When an operator lets go of a control handle, its spring would throw the shaft past the centre. This part turns with the shaft in a greased housing and slows it.

Datum: the housing's front face, on the shaft's axis.

- The housing is 21 long. A fixed plate closes its front round the rotor. Its rear is open: the next rotor, 20 mm round, starts at 21.3 and can lag the shaft by 45°, and the nearest fixed face is at 22.2. Its bore is 37.0 at 0.5 from the front and opens evenly to 37.4 at the rear.
- The shaft is 8 mm square and runs right through.
- The rotor in front turns with the shaft and reaches into the housing: 20 mm round up to 0.9, an octagon 16.4 across flats up to 7.4, then a 15 mm spigot up to 11.4.
- The grease is a silicone-free PAO type, 10 Pa·s at room temperature.
- Damping wanted: at least 0.015 N·m·s. Dry rubbing isn't allowed, since it would keep the handle from reaching centre.
- Torque up to 1.2 N·m.
- Make 600 a year.

Damping without dry friction means shearing a film of grease, so the drum needs a large smooth rim and an even gap. Pressed bakelite gives both without machining.

The rim is 36.2 mm at the front and widens by 0.6° a side, the same cone as the bore. The gap is therefore 0.4 mm all along, and the taper is also the mould's draft. With 20 mm of length, the damping is 2π × 10 × 0.0182³ × 0.020 / 0.0004 = 0.019 N·m·s. The drum clears the front plate by 0.5 and the rotor behind by 0.8. If it slides forward, it meets the rotor in front after 0.3, which turns with it, so it stays off the plate. Nothing presses it back on the rotor behind.

The inside is hollow, with a rim about 2.5 thick, which keeps the moving mass down. The 2.5 mm web starts 11.2 behind the drum's front, so the rotor's end fits in the hollow with 0.3 to spare. A 16 mm hub runs from the web to the rear, and its 8.2 mm square hole gives 8.8 mm of drive on the shaft.

CAD program (CadQuery, mm):

```python
"""Damper drum. A rim on a web and a hub. It keeps the return spring from throwing the shaft through the centre on to the opposite contact.

z = 0 is the drum's front, 0.5 behind the housing's front face; +z runs to the rear.
"""

from math import radians, tan
import cadquery as cq

DRAFT = 0.6
ROOT_RADIUS = 0.6
SLOPE = tan(radians(DRAFT))
SHEET = 3
CHAMBER = 37
PLATE = 2
MOUNT_RISE = 8
LOCK_RING, SPRING_HOUSING, DECK, END_BARRIER, SLIP_HOUSING = 20, 29, 15, 7, 21
LOCK_RING_AT = SHEET + MOUNT_RISE + PLATE
SPRING_HOUSING_AT = LOCK_RING_AT + LOCK_RING + PLATE
FIRST_DECK_AT = SPRING_HOUSING_AT + SPRING_HOUSING
SLIP_HOUSING_AT = FIRST_DECK_AT + 4 * DECK + END_BARRIER + PLATE
SQUARE = 8
SQUARE_TURN = 45
SQUARE_PLAY = 0.2
ROTOR_PLAY = 0.3
END_FLOAT = 0.5
ROTOR_SPIGOT = (15, 4)
BLADE = 2
TIP_HEAD = (3.5, 0.8)
TIP_CREST = DECK - BLADE - TIP_HEAD[1]
BRIDGE_SHEET = 1.5
BRIDGE_FLOAT = 0.5
BRIDGE_FACE = TIP_CREST - BRIDGE_SHEET
GUIDE_ENDS = (1.2, BRIDGE_FACE - BRIDGE_FLOAT)
GUIDE_DRAFT = 1
KEY_LENGTH, KEY_AT = 6.5, GUIDE_ENDS[1] - ROTOR_PLAY
FIRST_ROTOR_AT = FIRST_DECK_AT + KEY_AT + KEY_LENGTH - DECK
DRUM_FILM = 0.4
DRUM_WALL = 2.5
DRUM_HUB = 16
DRUM_AT, DRUM_LENGTH = SLIP_HOUSING_AT + END_FLOAT, SLIP_HOUSING - 2 * END_FLOAT
DRUM_WEB = FIRST_ROTOR_AT + 5 * DECK + ROTOR_SPIGOT[1] + ROTOR_PLAY - DRUM_AT


def square_hole(at, depth, square=SQUARE):
    side = square + SQUARE_PLAY
    mouth = side + 2 * depth * SLOPE
    return (
        cq.Workplane("XY", origin=(0, 0, at))
        .rect(side, side)
        .workplane(offset=depth)
        .rect(mouth, mouth)
        .loft(ruled=True)
        .rotate((0, 0, 0), (0, 0, 1), SQUARE_TURN)
    )


front, web = CHAMBER / 2 - DRUM_FILM, DRUM_WEB + DRUM_WALL
inside, hub, draw = front - DRUM_WALL, DRUM_HUB / 2, (DRUM_LENGTH - web) * tan(radians(GUIDE_DRAFT))
section = (
    cq.Sketch()
    .polygon([
        (0, DRUM_WEB), (inside, DRUM_WEB), (inside + DRUM_WEB * tan(radians(GUIDE_DRAFT)), 0), (front, 0), (front + DRUM_LENGTH * SLOPE, DRUM_LENGTH),
        (inside + draw, DRUM_LENGTH), (inside, web), (hub, web), (hub - draw, DRUM_LENGTH), (0, DRUM_LENGTH), (0, DRUM_WEB),
    ])
    .vertices(cq.selectors.BoxSelector((1, 1, -1), (CHAMBER, DRUM_LENGTH - 1, 1)))
    .fillet(ROOT_RADIUS)
)
drum = (
    cq.Workplane("XZ")
    .placeSketch(section)
    .revolve(360, (0, 0, 0), (0, 1, 0))
    .cut(square_hole(DRUM_WEB, DRUM_LENGTH - DRUM_WEB))
)

result = drum
```
